- Job: closes a spraying quadcopter's arm frame, 36 above its lower plate, over eight arm clamps and six spacers.
- Datum: rotor centre, nose toward -y, in mm. Everything is mirrored in x.
- Clamp centres: (91.3, -238) and (53.6, -213.5) on an arm heading 33° forward of the cross axis; (99.1, -79.8) and (77.3, -119.1) on one heading 61° rearward. M3 screws stand 20 to each side of each arm's axis, and one on the axis at each inner clamp.
- Spacers, M3: (30, -270), (98, -165), (68, -60).
- A canopy with a 1.9 wall surrounds it. Its outer corners: (39, -283), (73, -274), (93, -264), (123, -214), an arc through (119, -140) to (139, -48), (127, -26), (92, -32), (56, -43), (45.5, -64), (45.5, -110), (39, -118).
- A 56 x 56 electronics tray centred at y = -176, and plugs out to x = 48, must lift out upward.
- Load: 66 N of lift, 600 outboard of a rear outer clamp.
- 200 a year.

The rear arm sets the load. Its two clamps stand 45 mm apart, so 66 N at 600 mm makes a couple of 66 x 600 / 45 = 880 N. With the lower plate it acts as one skin of a box, where 40 N m over 36 mm becomes 1.1 kN in its own plane. A flat 2 mm sheet of 7075-T6 is enough for that, and it weighs little.

It is routed from sheet in one set-up. The outline follows the canopy 5.5 mm inside its plan, which leaves nearly 4 mm to the wall and keeps material round the outer clamp screws.

The window lies between the clamps. It is 60 mm wide at the nose and opens to 152 mm beside the plugs. Its rear edge at y = -146 clears the tray by 2 mm. Corners have 4 mm radii for the cutter. All 26 holes are 3.4 mm, so one drill does them and the clamps can settle on their tubes before the screws are tightened.

The model, in CadQuery:

```python
"""Upper plate."""

from math import cos, radians, sin
import cadquery as cq

SIDES = (-1, 1)
CLEAR = {3: 3.4, 4: 4.5, 5: 5.5}  # ISO 273 medium
UPPER_T = 2
FRONT = dict(motor=(410, -445), heading=-33, hinge=292, clamps=(380, 425), lean=15, fold=120, pin_side=1, rotor=36, stow=20)
REAR = dict(motor=(390, 445), heading=61, hinge=392, clamps=(600, 645), lean=0, fold=144, pin_side=-1, rotor=-48, stow=0)
CLAMP_SCREW_Y = 20
CANOPY_PLAN = [(39, -283), (73, -274), (93, -264), (123, -214), (119, -140), (139, -48), (127, -26), (92, -32), (56, -43), (45.5, -64), (45.5, -110), (39, -118)]
WAIST = 4
UPPER_INSET = 5.5
UPPER_WINDOW = [(30, -260), (30, -216), (76, -170), (76, -131), (60, -131), (45, -146)]  # plugs, tray and board come out through it
SPACERS = [(s * x, y) for s in SIDES for x, y in ((30, -270), (98, -165), (68, -60))]


def span(size, middle=0):
    return middle - size / 2, middle + size / 2


def both(half):
    """A symmetric outline from its right half."""
    return [*half, *((-x, y) for x, y in reversed(half))]


def turn(point, angle):
    a = radians(angle)
    return point[0] * cos(a) - point[1] * sin(a), point[0] * sin(a) + point[1] * cos(a)


def inset(outline, by):
    """An anticlockwise outline with every side moved inward."""
    moved = []
    for a, b, c in zip([outline[-1], *outline], outline, [*outline[1:], outline[0]]):
        m, n = (cq.Vector(p[1] - q[1], q[0] - p[0]).normalized() for p, q in ((a, b), (b, c)))
        moved.append((cq.Vector(*b) + (m + n) * (by / (1 + m.dot(n)))).toTuple()[:2])
    return moved


def along(arm, length, across=0):
    """The plan point of a right-hand arm that lies so far inward of its motor."""
    x, y = turn((-length, across), arm["heading"])
    return arm["motor"][0] + x, arm["motor"][1] + y


def clamp_spots(across, inner_only=False):
    return [(s * x, y) for arm in (FRONT, REAR) for s in SIDES for length in arm["clamps"][1 if inner_only else 0:] for x, y in (along(arm, length, a) for a in across)]


def canopy_plan(by):
    """The canopy's plan, moved inward, with an arc at each waist."""
    points = inset(both(CANOPY_PLAN), by)
    left = len(points) - 1 - WAIST
    return (
        cq.Workplane("XY")
        .polyline([*points[left + 1:], *points[:WAIST]])
        .threePointArc(points[WAIST], points[WAIST + 1])
        .polyline(points[WAIST + 2:left], includeCurrent=True)
        .threePointArc(points[left], points[left + 1])
        .close()
    )


plate = (
    canopy_plan(UPPER_INSET)
    .polyline(both(UPPER_WINDOW))
    .close()
    .extrude(UPPER_T)
    .edges("|Z")
    .fillet(4)
    .faces(">Z")
    .workplane(origin=(0, 0, 0))
    .pushPoints([*clamp_spots(span(2 * CLAMP_SCREW_Y)), *clamp_spots([0], inner_only=True), *SPACERS])
    .hole(CLEAR[3])
)

result = plate
```
